In each pole of a 160 A contactor, this part leads the current from a flexible braid to the outgoing cable. Taking the M6 bolt that clamps the braid as datum, the cable lug's M8 bolt, with 16 mm washers, stands 45 mm away; the part lies just above an insulating shelf in a recess 20.5 mm wide, which reaches 14 mm behind the M6 bolt toward an earthed bar and ends 15 mm in front of it. The cable is clamped elsewhere, the air is at 40 °C, and 36,000 are needed a year.

A flat strap joins two bolts in one plane, so no bend is needed. Copper ETP, 20 x 4 mm, gives 160/80 = 2 A/mm². Over the 45 mm between the bolts it loses only about 0.25 W.

The 20 mm width fits the recess with 0.5 mm to spare, so the recess walls stop the strap from turning when the nuts are tightened. It also carries the full 16 mm washer. The strap is 64 mm long: it ends 10 mm behind the M6 bolt, short of the recess's end, and 9 mm beyond the M8 bolt, just past the washer's edge.

The holes are 6.6 and 8.4 mm, and the corners have a 2 mm radius. It is pierced and blanked, tumbled to remove burrs, then tinned to keep the bolted joints from oxidising.

The model, in build123d:

```python
"""Lower terminal. y counts from the middle of the earthed bar toward the cable, so the M6 bolt
stands at y = 33 and the M8 bolt at y = 78; z = 0 is the strap's underside."""

from collections import namedtuple
from build123d import *

LOWER_T, LOWER_STUD_Y, BRAID_BOLT_Y = 4, 78, 33
CUT = Mode.SUBTRACT


def outline(corners):
    """A face through corners (x, y), rounded where one has a radius (x, y, r)."""
    with BuildSketch() as face:
        Polygon(*[corner[:2] for corner in corners], align=None)
        for x, y, radius in (corner for corner in corners if len(corner) == 3):
            fillet(face.vertices().sort_by_distance((x, y, 0))[0], radius)
    return face.sketch


def rectangle(x0, x1, y0, y1, radius=0):
    return [(x, y, radius) if radius else (x, y) for x, y in ((x0, y0), (x1, y0), (x1, y1), (x0, y1))]


Flat = namedtuple("Flat", "t corners holes windows bends", defaults=((), (), ()))


def lower_terminal_flat():
    return Flat(LOWER_T, rectangle(-10, 10, 23, 87, 2), [(0, BRAID_BOLT_Y, 6.6), (0, LOWER_STUD_Y, 8.4)])  # stud M8


flat = lower_terminal_flat()

with BuildPart() as sheet:
    with BuildSketch():
        add(outline(flat.corners))
        for x, y, d in flat.holes:
            with Locations((x, y)):
                Circle(d / 2, mode=CUT)
        for window in flat.windows:
            add(outline(window), mode=CUT)
    extrude(amount=flat.t)

result = sheet.part
```
